A drone's satellite receiver has a compass inside, which the power leads in the hub disturb. A short post has to lift it clear.

- Foot: stands on a 2 mm cover plate, held from below by two M3 x 6 screws, 9 mm apart.
- Head: the receiver is a flat-bottomed puck, 50 mm wide and 32 g, stuck on with foam tape.
- The receiver's underside must be at least 45 mm above the cover.
- Its lead runs down outside, 40 mm from the post's axis, and must stay clear.
- Nothing magnetic.
- It rides out rotor vibration and hard landings outdoors.
- 150 a year, one on each aircraft.

I turn the post from 6061-T6 bar: aluminium is not magnetic, and at 150 a year a lathe part needs no tooling.

It is 52 mm high and 16 mm wide. The top spreads into a table 36 mm wide and 2.5 mm thick, which gives the tape a broad ring to hold. A short cone under the table eases the step from the stem. The table's edge is 18 mm from the axis, so the lead hangs free at 40 mm.

The stem is bored 13 mm from the top, which leaves a 1.5 mm wall and keeps the part to about 20 g. The bore stops 12 mm above the foot. That solid end takes two blind M3 threads, drilled 10 mm deep, with 2 mm of metal outside each. The screws reach 4 mm into them through the cover.

The model, in FreeCAD:

```python
"""Mast."""

import FreeCAD as App
import Part
from FreeCAD import Vector

M3 = 3
M3_CORE = 2.5
TAP_DEPTH, TAP_DRILLED = 8, 10
MAST_D, MAST_H, MAST_TOP_D, MAST_TOP_T, MAST_SCREWS = 16, 52, 36, 2.5, 9
MAST_BORE, MAST_FOOT = 13, 12
DOWN = Vector(0, 0, -1)


def pair(x, y):
    return [(x, -y), (x, y)]


MAST_HOLES = pair(0, MAST_SCREWS / 2)


def blind_thread():
    """The room of a blind M3 hole that runs down from z = 0."""
    thread = Part.makeCylinder(M3 / 2, TAP_DEPTH, Vector(0, 0, 0), DOWN)
    core = Part.makeCylinder(M3_CORE / 2, TAP_DRILLED, Vector(0, 0, 0), DOWN)
    return thread.fuse(core).removeSplitter()


def half_section(points):
    """The face that a round piece is revolved from: (radius, z) all round."""
    corners = [Vector(r, 0, z) for r, z in points]
    return Part.Face(Part.makePolygon(corners + corners[:1]))


mast = half_section([(0, 0), (MAST_D / 2, 0), (MAST_D / 2, MAST_H - MAST_TOP_T - 2), (MAST_D / 2 + 2, MAST_H - MAST_TOP_T), (MAST_TOP_D / 2, MAST_H - MAST_TOP_T), (MAST_TOP_D / 2, MAST_H), (0, MAST_H)]).revolve(Vector(0, 0, 0), Vector(0, 0, 1), 360)
mast = mast.cut(Part.makeCylinder(MAST_BORE / 2, MAST_H, Vector(0, 0, MAST_FOOT)))
for x, y in MAST_HOLES:
    hole = blind_thread().rotated(Vector(0, 0, 0), Vector(1, 0, 0), 180)
    mast = mast.cut(hole.translated(Vector(x, y, 0)))

result = mast.removeSplitter()
Part.show(result)
```
